This part passes the force of a hip lever to the wearer's left thigh.

- Datum: middle of the thigh's back, on the underside of a 50 × 1.2 strap that goes round the thigh and must draw out for washing.
- Strap line: a flat 50 wide behind the thigh, then a 55 radius on each side. A 6 mm cushion goes between pad and leg.
- Lever: a flat end 9.53 thick and 23 wide, coming from the outer side. Its 6 mm pivot hole lies 14 toward the inner thigh, where the lever's front face is 15 behind the datum; the rounded tip ends 12 past the hole. The flat begins 38 outward of the hole, where the lever's bend round the thigh, 64 in inner radius, ends. The pivot's axis points 17 degrees further down than the thigh's normal.
- The pad must swivel 15 degrees each way on the pivot, and stop there.
- Load: 87 N, the lever pulling rearward.
- Sweat, rain, daily strapping.
- 100 a year.

Shell, strap way and pivot bracket meet at odd angles, which sintering makes in one piece. It is built on edge in black PA12, so the bracket is loaded along the layers.

The shell is 3 thick and 70 high. It follows the strap line through 62 degrees on each side, which spreads the strap's hold over the shell without closing round the leg. The thigh takes the pull at its front, under the strap.

The lever pulls away from the thigh, so the strap must hold the bracket directly. It slides in a tunnel 51 by 2.6 between shell and bracket, and in a keeper on one wing.

The bracket embraces the lever's end in a slot 10 wide. A lip behind the lever takes the pull, so the pivot screw isn't the only hold. The screw is a 6 mm shoulder screw in a brass M5 insert. The slot's cheeks flare by 15 degrees and are themselves the swivel's stops; about 3 mm of wall is left at the mouth. The bracket's foot is lofted to take up the 17 degrees.

The model, in build123d:

```python
"""Left thigh pad."""

import math
from functools import cache
from build123d import *

def way(degrees, y=0):
    """The direction in the side view that lies so many degrees above rearward."""
    return Vector(math.cos(math.radians(degrees)), y, math.sin(math.radians(degrees)))


INSERTS = {2.5: 3, 3: 4, 4: 6, 5: 7}  # lengths of the brass inserts


def rod(d, z0, z1, at=(0, 0), place=Location()):
    """A cylinder that stands on (x, y) from z0 to z1."""
    return place * Solid.make_cylinder(d / 2, abs(z1 - z0), Plane((*at, min(z0, z1))))


def block(xs, ys, zs, place=Location()):
    """A box between the given pairs of coordinates."""
    return place * Solid.make_box(*(abs(b - a) for a, b in (xs, ys, zs)), Plane(tuple(min(p) for p in (xs, ys, zs))))


def prism(face, z0, z1, place=Location()):
    """A sketch in the xy plane, drawn out from z0 to z1."""
    return [place * Solid.extrude(Pos(0, 0, z0) * f, (0, 0, z1 - z0)) for f in face.faces()]


def polygon(points):
    return Face(Wire.make_polygon(points))


def insert_hole(size, place):
    """The hole for a brass insert whose face lies on the place's origin."""
    return rod(size + 1, -INSERTS[size] - 2, 0.5, place=place)


def neutral(radius, thick):
    return 0.38 if radius <= thick else 0.43 if radius <= 3 * thick else 0.5


def allowance(angle, radius, thick):
    return math.radians(abs(angle)) * (radius + neutral(radius, thick) * thick)


def unrolled(thick, legs, base=0):
    """Both ends and the bends (start, angle, radius, skew) of a strip. Its legs are (flat run, angle, inner radius, skew); leg number base begins at x = 0."""
    x, starts, bends = 0, [], []
    for run, *bend in legs:
        starts.append(x)
        x += run
        if bend:
            angle, radius, skew = (*bend, 0)[:3]
            bends.append((x, angle, radius, skew))
            x += allowance(angle, radius, thick) / math.cos(math.radians(skew))
    return -starts[base], x - starts[base], [(at - starts[base], *rest) for at, *rest in bends]


def curl(angle, radius, thick, share=1):
    """Where a bend that starts on the y axis has taken the strip, after that share of its angle."""
    axis = radius + thick if angle > 0 else -radius
    return Pos(0, 0, axis) * Rot(0, -angle * share, 0) * Pos(0, 0, -axis)


def flats(thick, bends):
    """Where each flat of a formed strip lies."""
    places = [Location()]
    for x, angle, radius, skew in bends:
        line = Pos(x, 0) * Rot(0, 0, skew)
        places.append(places[-1] * line * curl(angle, radius, thick) * Pos(-allowance(angle, radius, thick), 0) * line.inverse())
    still = places[sum(b[0] < 0 for b in bends)].inverse()
    return [still * p for p in places]


def formed(blank, thick, bends):
    """The flats and bends of a flat blank, formed."""
    rest, solids, places = blank, [], flats(thick, bends)
    for (x, angle, radius, skew), place in zip(bends, places):
        line, wide = Pos(x, 0) * Rot(0, 0, skew), allowance(angle, radius, thick)
        solids += prism(rest.cut(block((0, 2000), (-2000, 2000), (-1, 1), line)), 0, thick, place)
        rest = rest.cut(block((-2000, wide), (-2000, 2000), (-1, 1), line))
        shares = [(k / 10) ** 1.5 for k in range(11)]
        rims = (line.inverse() * blank).outer_wire().edges()
        spans = [sorted(p.Y for e in rims for p in e.find_intersection_points(Edge.make_line((wide * f, -2000), (wide * f, 2000)))) for f in shares]
        for k in range(0, len(spans[0]), 2):
            cuts = [place * line * curl(angle, radius, thick, f) * Wire.make_polygon([(0, y[k], 0), (0, y[k + 1], 0), (0, y[k + 1], thick), (0, y[k], thick)]) for f, y in zip(shares, spans)]
            if all(math.dist(y, spans[0]) < 1e-4 for y in spans):
                pivot = Axis((0, 0, radius + thick if angle > 0 else -radius), (0, -math.copysign(1, angle), 0))
                solids.append(Solid.revolve(Face(cuts[0]), abs(angle), pivot.located(place * line)))
            else:
                solids.append(Solid.make_loft(cuts))
    solids += prism(rest, 0, thick, places[-1])
    return solids[0].fuse(*solids[1:], tol=0.001)


LEVER_Y, LEVER_TILT = 189.5, 18  # the lever's top hangs so many degrees forward of plumb
HINGE_X = 60
LEVER_THICK = 9.53
ROLL_TILT, ROLL_START, ROLL_R = 35, 44, 64
BLADE_FRONT = [(-30, 106), (-16, 142), (0, 169), (34, 206), (60, 228), (88, 240), (112, 243.5)]
BLADE_END, PAD_PIN = 158, (146, 232)
LEVER_BENDS = [(0, -90, ROLL_R, 0)]
BLADE = Rot(0, 0, ROLL_TILT - LEVER_TILT) * Pos(0, -ROLL_START, -LEVER_THICK / 2) * Rot(0, 0, -90)  # the blank in the right lever's frame


def lever_at(s):
    return Plane((0, s * LEVER_Y, 0), x_dir=way(-90 - LEVER_TILT), z_dir=(0, s, 0)).location


def lever_holes(s):
    """Hinge and pad pin, each as the frame whose z is its axis."""
    hinge = (BLADE.inverse() * Pos(HINGE_X, 0) * Rot(90, 0, 0), flats(LEVER_THICK, LEVER_BENDS)[1] * Pos(*PAD_PIN))
    return [handed(p, s) for p in hinge]


def handed(place, s):
    """A right-hand place, or its image for the left; a piece that is its own image in its xz plane fits both."""
    p = Plane(place)
    flip = lambda v: Vector(v.X, s * v.Y, v.Z)
    return Plane(flip(p.origin), x_dir=flip(p.x_dir), z_dir=flip(p.z_dir)).location


WEB = 1.2
BROAD = 50
THIGH_Y, THIGH_HALF, THIGH_ROUND, THIGH_TILT, PAD_STAND = 97, 80, 55, 18, 15
PAD_HIGH = 70
PAD_WALL = 3
PAD_WRAP = 62
PAD_WING = 6
BRACKET, SWIVEL = (52, 50), 15
PIN_AT = lever_at(1) * BLADE * lever_holes(1)[1]  # on the blade's front face: x inward, z rearward
PAD_BACK = PIN_AT.position - way(-THIGH_TILT) * PAD_STAND
PAD_AT = Plane((PAD_BACK.X, THIGH_Y, PAD_BACK.Z), x_dir=(0, -1, 0), z_dir=way(-THIGH_TILT)).location
PIN_IN_PAD = PAD_AT.inverse() * PIN_AT
PAD_FLAT, SHOULDER_LONG = 2 * (THIGH_HALF - THIGH_ROUND), 14
TUNNEL = (BROAD + 1, WEB + 1.4)  # through bracket and keeper; the strap slides in it, and draws out for washing


@cache
def right_pad():
    long, high = BRACKET
    start, end, bends = unrolled(PAD_WALL, [(PAD_WING, -PAD_WRAP, THIGH_ROUND - PAD_WALL), (PAD_FLAT, -PAD_WRAP, THIGH_ROUND - PAD_WALL), (PAD_WING,)], 1)
    mouth, half, tilt = BLADE_END - PAD_PIN[0] + 3 - long, BLADE_FRONT[-1][1] - PAD_PIN[1], math.radians(SWIVEL)
    cheek, slot = lambda x: half / math.cos(tilt) - x * math.tan(tilt), ((-TUNNEL[0] / 2, TUNNEL[0] / 2), (0, TUNNEL[1]))
    with BuildPart() as pad:
        plate = polygon([(start, -PAD_HIGH / 2), (end, -PAD_HIGH / 2), (end, PAD_HIGH / 2), (start, PAD_HIGH / 2)])
        add(Pos(-PAD_FLAT / 2, 0, -PAD_WALL) * formed(plate.fillet_2d(5, plate.vertices()), PAD_WALL, bends))
        wing = Pos(-PAD_FLAT / 2, 0, -PAD_WALL) * flats(PAD_WALL, bends)[0] * Pos(start, 0, PAD_WALL)
        add(block((0, PAD_WING), (-BROAD / 2 - 4, BROAD / 2 + 4), (-1, TUNNEL[1] + 2.6), wing).cut(block((-1, PAD_WING + 1), *slot, wing)))  # the strap's keeper
        with BuildSketch(Plane.XY.offset(-0.5)):  # the bracket grows from a foot over the strap
            RectangleRounded(PAD_FLAT - 4, BROAD + 9, 3)
        with BuildSketch(Plane(PIN_IN_PAD * Pos(mouth + long / 2, 0, -1))):
            RectangleRounded(long, high, 3)
        loft()
        with BuildSketch(Plane(PIN_IN_PAD * Pos(mouth + long / 2, 0, -1))):
            RectangleRounded(long, high, 3)
        extrude(amount=SHOULDER_LONG - 1)
        add(block((mouth, mouth + long), (-10, 10), (LEVER_THICK + 1, SHOULDER_LONG - 0.6), PIN_IN_PAD))
        add(prism(polygon([(mouth - 1, -cheek(mouth - 1)), (-3, -cheek(-3)), (15, -14), (15, 14), (-3, cheek(-3)), (mouth - 1, cheek(mouth - 1))]), -0.2, LEVER_THICK + 0.3, PIN_IN_PAD), mode=Mode.SUBTRACT)
        add([block((-40, 40), *slot), rod(6.2, 0, 20, place=PIN_IN_PAD), insert_hole(5, PIN_IN_PAD * Pos(0, 0, -0.2)), rod(5.4, -11, 0, place=PIN_IN_PAD)], mode=Mode.SUBTRACT)
    return pad.part


right = right_pad()

with BuildPart() as left:
    add(right.mirror(Plane.XZ))

result = left.part
```
